A cart's main switch and reset button need a place under its left rail, within reach but safe from door frames. Datum: the rail's underside at z = 0 and its outer edge at y = 0, y inboard; x = 0 midway between the two middle wheels, x toward the front.

- Rail: 30 mm wide, with an M5 T-slot along y = 15.
- Main switch at (30, z = -52): neck 37.5 mm, M4 screws on a 36 mm square, body 52 × 52 × 44 behind, knob standing 20 mm out.
- Reset button at (-36, z = -52): 16 mm barrel, 18 mm head.
- The knob must not stand out past the rail.
- Wheels sweep circles of 90 mm radius about x = ±157, y = 73. Stay 100 mm above the floor, which is at z = -210.
- Load: a firm push of about 100 N.
- Dry indoor use. 10 a year.

The knob has to stay behind the rail's edge, so the panel's face hangs at y = 30, level with the rail's inner side. The 20 mm knob then ends about 10 mm inside the edge.

One piece of 3 mm 5052 does this with a single bend. The upright face drops to z = -83, and the flange turns outward under the rail, where two 5.5 mm holes at x = ±55 meet the slot. A push of 100 N at the switch, 52 mm down, bends the 126 mm wide sheet with 5.2 N m, or about 28 MPa.

The width of 126 mm stays clear of both wheel circles. The holes are 38 mm with four of 4.5 mm for the switch, and 16.2 mm for the button, all cut in the flat by laser. The inner bend radius is 4 mm. Corners are rounded to 3 mm and the piece is tumbled, since hands reach for it.

CAD program (build123d, mm):

```python
"""Side panel. Its outer face is z = 0; its flange lies under the rail.

Not the brief's axes: here y is the height over the floor, with the rail's underside at 210, and z runs outward. x is the same.
"""

import math
from build123d import *

DECK_TOP = 243
SHEET = 3  # thickness of this panel, and of the deck on the rail
RAIL = 30
RAIL_TOP = DECK_TOP - SHEET
RAIL_LOW = RAIL_TOP - RAIL
CLEAR = {3: 3.4, 4: 4.5, 5: 5.5, 6: 6.6, 8: 9}
PANEL_LOW = 127
SIDE_PANEL_W, SIDE_FLANGE, SIDE_BEND_R, SIDE_SCREW_X, SWITCH_Z = 126, 27, 4, 55, 158
ISOLATOR_X = 30
ISOLATOR_HOLE = 38
ISOLATOR_SCREW_STEP = 36
RESET_X = -36
RESET_HOLE = 16.2


def eased(points, closed=True):
    """Lines and arcs (start, end, middle or None) through corners; a corner's third value is a radius, or, if negative, a chamfer."""
    stations = []
    for i, (x, y, *size) in enumerate(points):
        here = Vector(x, y)
        if not size or not closed and i in (0, len(points) - 1):
            stations.append((here, None, here))
            continue
        back, on = ((Vector(*p[:2]) - here).normalized() for p in (points[i - 1], points[(i + 1) % len(points)]))
        half = math.radians(back.get_angle(on)) / 2
        leg = size[0] / math.tan(half) if size[0] > 0 else -size[0]
        middle = here + (back + on).normalized() * (size[0] / math.sin(half) - size[0]) if size[0] > 0 else None
        stations.append((here + back * leg, middle, here + on * leg))
    parts = []
    for i, (start, middle, end) in enumerate(stations):
        parts.append((start, end, middle))
        if closed or i < len(stations) - 1:
            parts.append((end, stations[(i + 1) % len(stations)][0], None))
    return [p for p in parts if (p[0] - p[1]).length > 1e-6]


def outline(points, plane=Plane.XY):
    with BuildSketch(plane) as sketch:
        with BuildLine():
            for start, end, middle in eased(points):
                Line(start, end) if middle is None else ThreePointArc(start, middle, end)
        make_face()
    return sketch.sketch


def groove(points, width):
    """The outline of a groove of even width along points."""
    path = [Vector(*p) for p in points]
    normals = [(b - a).normalized().cross(Vector(0, 0, 1)) for a, b in zip(path, path[1:])]
    shifts = [(a + b) * (width / 2 / (1 + a.dot(b))) for a, b in zip(normals[:1] + normals, normals + normals[-1:])]
    return [(q.X, q.Y) for q in [p + s for p, s in zip(path, shifts)] + [p - s for p, s in zip(path, shifts)][::-1]]


def bent(points, width, r):
    """The same with round corners, of radius r along its middle: a bent sheet."""
    path = [Vector(*p) for p in points]
    turns = [0, *[(b - a).cross(c - b).Z for a, b, c in zip(path, path[1:], path[2:])], 0]
    radii = [(r + side * math.copysign(width / 2, turn),) if turn else () for side in (1, -1) for turn in turns[::side]]
    return [(*corner, *radius) for corner, radius in zip(groove(points, width), radii)]


def facing(origin, z, x=None):
    return Plane(origin, x_dir=x, z_dir=z).location


ISOLATOR_SCREWS = [(x * ISOLATOR_SCREW_STEP / 2, y * ISOLATOR_SCREW_STEP / 2) for x in (1, -1) for y in (1, -1)]


def side_panel_blank(top):
    """In the flat, up to the height top; x along the cart, y the height over the floor."""
    with BuildSketch() as blank:
        add(outline([(s * SIDE_PANEL_W / 2, y, 3) for s, y in ((1, PANEL_LOW), (1, top), (-1, top), (-1, PANEL_LOW))]))
        for places, d in (([(ISOLATOR_X, SWITCH_Z)], ISOLATOR_HOLE), ([(ISOLATOR_X + x, SWITCH_Z + y) for x, y in ISOLATOR_SCREWS], CLEAR[4]), ([(RESET_X, SWITCH_Z)], RESET_HOLE)):
            with Locations(*places):
                Circle(d / 2, mode=Mode.SUBTRACT)
    return blank.sketch


middle = RAIL_LOW - SHEET / 2
with BuildPart() as panel:
    extrude(outline(bent([(PANEL_LOW, -SHEET / 2), (middle, -SHEET / 2), (middle, SIDE_FLANGE)], SHEET, SIDE_BEND_R + SHEET / 2), Plane.YZ), amount=SIDE_PANEL_W / 2, both=True)
    fillet(panel.edges().filter_by(Axis.Y).group_by(Axis.Z)[-1], 3)
    extrude(side_panel_blank(RAIL_TOP), amount=SIDE_FLANGE, both=True, mode=Mode.INTERSECT)
    with Locations(*[facing((s * SIDE_SCREW_X, RAIL_LOW, RAIL / 2), (0, 1, 0)) for s in (1, -1)]):
        Hole(CLEAR[5] / 2, SHEET)

result = panel.part
```
